- Holds the foot of a camera mast on a small tracked vehicle.
- It stands on a level steel plate, 60 x 40 mm and 5 mm thick, centred on it. A cable comes up through the plate into the mast.
- The mast is a steel tube 32 mm outside with a 2 mm wall. Its foot rests on the plate.
- A branch may catch the mast with 100 N, 878 mm above the plate.
- The mast must not turn or rattle, yet must lift out with one hand tool.
- Rain and road shock.
- 30 a year.

The snag load makes 100 N x 878 mm = 88 N m at the foot. A sleeve 70 mm tall turns that into at least 1,250 N of side force at its two ends, which steel tube takes easily.

I start from 42.4 mm tube in S235, bore it to 32.4 mm and part it off. The 0.4 mm of play lets a painted mast slide in. Two M5 screws on one side, 20 and 55 mm up, push the mast against the far wall and stop it turning and rattling. The 5 mm wall gives each about six turns of thread, so no nuts or bosses are needed.

The bore is open right through, so the cable can pass. The top edges are chamfered by 0.8 mm to lead the mast in. The socket is 1.2 mm wider than the plate on each side, so the weld there lies on the plate's edge.

The model, in CadQuery:

```python
"""Mast socket."""

import cadquery as cq

LEAD_IN = 0.8
SOCKET_D, SOCKET_BORE, SOCKET_L, SOCKET_SCREWS = 42.4, 32.4, 70, (20, 55)

socket = (
    cq.Workplane("XY")
    .circle(SOCKET_D / 2)
    .circle(SOCKET_BORE / 2)
    .extrude(SOCKET_L)
    .faces(">Z")
    .edges()
    .chamfer(LEAD_IN)
)
screws = (
    cq.Workplane("ZX")
    .pushPoints([(z, 0) for z in SOCKET_SCREWS])
    .circle(2.5)  # M5
    .extrude(SOCKET_D / 2)
)

result = socket.cut(screws)
```
